A small quadcopter stands on the bases of its four upright motors. Each base needs a cap to land on.

- Motor: steel can, 8.5 mm in diameter, with a flat base. Two 0.8 mm leads come out of the base and must leave sideways, one to each side, without being crushed.
- A battery lead hangs about 1.8 mm below the level of the can's base and must not touch the floor.
- The motor mount begins 2.8 mm above the base.
- Landing: up to 12 N on one cap.
- It must stay on in flight and in crashes, yet come off by hand for a motor change.
- Smooth floors and damp grass; a little bearing oil.
- Yearly need: 40,000.

The cap must cushion, grip a smooth can and come off again. A stretched rubber ring does all three without glue. Nitrile stands the oil, and a shut mould gives the whole shape in one pressing.

The ring is 7.7 mm inside, so the 8.5 mm can stretches it by 10%. It reaches 1.8 mm up the can, which leaves 1 mm to the motor mount, and a 0.3 mm chamfer helps it on.

Below the can are 2.2 mm of rubber, which lifts the hanging lead about 0.4 mm off the floor. A channel 1.4 mm wide crosses the sole from side to side for the 0.8 mm leads. It is as deep as the sole and divides it in two, but the ring above stays closed and keeps its grip. The cap is 9.5 mm across, with its lower edge rounded by 0.5 mm. About 45 mm² touches the floor, so a 12 N landing presses with 0.27 MPa.

The model, in CadQuery:

```python
"""Foot. A closed ring round the can, on two soles; the leads leave by the channel between them.
z = 0 is the floor under the soles; the can's base lies at MOTOR_Z."""

import cadquery as cq

MOTOR_Z = 2.2
FOOT_D, FOOT_H, FOOT_R, CHANNEL_W = 9.5, 4, 0.5, 1.4
FOOT_BORE, FOOT_LEAD = 7.7, 0.3  # a closed ring, stretched 10% on the can, which holds over 3 N

channel = cq.Workplane("XY").box(CHANNEL_W, 2 * FOOT_D, MOTOR_Z, centered=(True, True, False))

foot = (
    cq.Workplane("XY")
    .circle(FOOT_D / 2)
    .extrude(FOOT_H)
    .faces("<Z")
    .edges()
    .fillet(FOOT_R)
    .faces(">Z")
    .workplane()
    .hole(FOOT_BORE, FOOT_H - MOTOR_Z)
    .faces(">Z")
    .edges(cq.selectors.RadiusNthSelector(0))
    .chamfer(FOOT_LEAD)
    .cut(channel)
)

result = foot
```
